Inside a robot's turret, a terminal strip and a small circuit board must face the service opening, so that a fitter can wire them from the front. Design the plate that holds both. Datum: the turret's axis at shoulder height; x forward, z up.

- Two hexagon posts with M6 threads end behind the plate at (125, 100) and (165, -152).
- Terminal strip: centre (163, 12), 32 mm wide and 128 high, held by M3 screws 69 mm above and below its centre.
- Circuit board: centre (166, -105), 44 mm wide and 70 high, on M3 standoffs at ±17.5 in x and ±30.5 in z.
- The back cannot be reached once the plate is in place.
- Plugs are pushed in with about 50 N.
- Dry, purged room. 60 a year.

Since nobody can hold a nut behind it, the plate has its own threads: six M3, tapped right through 3 mm of sheet, which gives six turns of thread. Two 6.6 mm holes take the screws into the posts.

The body is a strip 47 mm wide, just wider than the board, and 268 mm high. The upper post stands to one side of it, so an ear reaches out to x = 117, with a sloping edge beneath that carries the load back into the strip.

A plug pushed in halfway between the posts bends the sheet with 50 × 255 / 4 = 3,200 N mm. On a section 47 x 3 mm that is 45 MPa, and it gives by less than 1 mm.

Galvanised steel is laser-cut in one pass and needs no paint. Corners are rounded to 6 mm so that they do not chafe leads.

CAD program (CadQuery, mm):

```python
"""Turret terminal plate, drawn lying flat: x and y are the brief's x and z, from the same datum. Strip and board stand on the face at z = 3, which looks at the service opening."""

import cadquery as cq

CLEARANCE = {3: 3.4, 4: 4.5, 5: 5.5, 6: 6.6, 8: 9, 10: 11, 12: 13.5, 16: 17.5, 20: 22}

BOARD_HOLES = (61, 35)
STANDOFF = (3, 8, 3.5)
BLOCK_SCREWS = 138
TERMINAL_T, TERMINAL_POST = 3, (6, 170, 12)

# places as (x, z)
corners = [(142, -160), (189, -160), (189, 108), (117, 108), (117, 92), (142, 70)]
corner_radius = 6
posts = [(125, 100), (165, -152)]
strip = (163, 12)
board = (166, -105)  # turned by 90 degrees, its long side along y

# The plate's outline.
plate = (
    cq.Workplane("XY")
    .polyline(corners)
    .close()
    .extrude(TERMINAL_T)
    .edges("|Z")
    .fillet(corner_radius)
)

# For the posts, the board's standoffs and the strip.
result = (
    plate
    .faces(">Z").workplane(origin=(0, 0, TERMINAL_T))
    .pushPoints(posts)
    .hole(CLEARANCE[TERMINAL_POST[0]])
    .faces(">Z").workplane(origin=(*board, TERMINAL_T))
    .rarray(BOARD_HOLES[1], BOARD_HOLES[0], 2, 2)
    .hole(STANDOFF[0])
    .faces(">Z").workplane(origin=(*strip, TERMINAL_T))
    .pushPoints([(0, -BLOCK_SCREWS / 2), (0, BLOCK_SCREWS / 2)])
    .hole(STANDOFF[0])
)
```
